In a plasma chamber, four sliding trays must be tied to the earthed rear wall. Design the upright bar that collects their current, up to 16 A in all at 13.56 MHz, and also stops each tray as it is pushed home with up to 100 N.

Heights count from the lowest tray's underside, on the bar's centreline. The trays are 3 mm thick, at 0, 76, 152 and 228, and their rear edges meet the bar's front face. Three 18 mm round spacers carry it from behind at 30, 106 and 182, with vented M5 screws from the front in blind threads. At each tray a spring contact 40 mm wide is held to the front face by two M4 screws, 24 apart and 14 below the tray. It works in vacuum and oxygen plasma, where trapped air is a nuisance. One per machine, 60 a year.

Current, contacts and tray stop all ask for one flat face, so I saw a 40 x 5 mm flat bar of 6061 and leave it bare. At 13.56 MHz the current runs in the skin, so width counts and thickness does not. The 40 mm matches the contacts.

The 5 mm comes from the threads: M4 tapped straight through gets seven turns. Every hole goes right through. The M4 holes stay open behind, so they trap no air. The spacers shut the M5 holes, which empty along the threads and out through the vents in their screws; plain screws would trap air there.

The bar runs from -21 to 238, 259 mm in all. It reaches past the lowest contact screws at -14 and stands 10 mm above the top tray's underside, so all four trays meet it. The spacer holes are 6 mm for M5.

The top tray pushes 47.5 mm above the last spacer. 100 N there bends the drilled section to 100 x 47.5 / 142 = 33 MPa, far below what 6061-T6 bears.

The model, in FreeCAD:

```python
"""Earth bus bar."""

import FreeCAD as App
import Part
from FreeCAD import Vector

BOTH = (-1, 1)
LEVEL_PITCH = 76
BUS_W = 40
BUS_T = 5
BUS_FOOT = 21
BUS_MOUNT_ZS = [30 + k * LEVEL_PITCH for k in range(3)]
BUS_HOLE = 6
CONTACT_SCREW_X = 12
CONTACT_SCREW_Z = -14


def drill(shape, d, depth, mouths):
    return shape.cut([Part.makeCylinder(d / 2, depth, Vector(x, y, 0)) for x, y in mouths])


def bus_strip(mount_holes):
    """A flat bar, tapped for the contacts of its four trays. It lies on its back, with height along y from the lowest tray's underside."""
    strip = Part.makeBox(BUS_W, BUS_FOOT + 3 * LEVEL_PITCH + 10, BUS_T, Vector(-BUS_W / 2, -BUS_FOOT, 0))
    for d, z in zip(mount_holes, BUS_MOUNT_ZS):
        strip = drill(strip, d, BUS_T, [(0, z)])
    return drill(strip, 4, BUS_T, [(s * CONTACT_SCREW_X, k * LEVEL_PITCH + CONTACT_SCREW_Z) for s in BOTH for k in range(4)])


bar = bus_strip([BUS_HOLE] * len(BUS_MOUNT_ZS))

result = bar
Part.show(result)
```
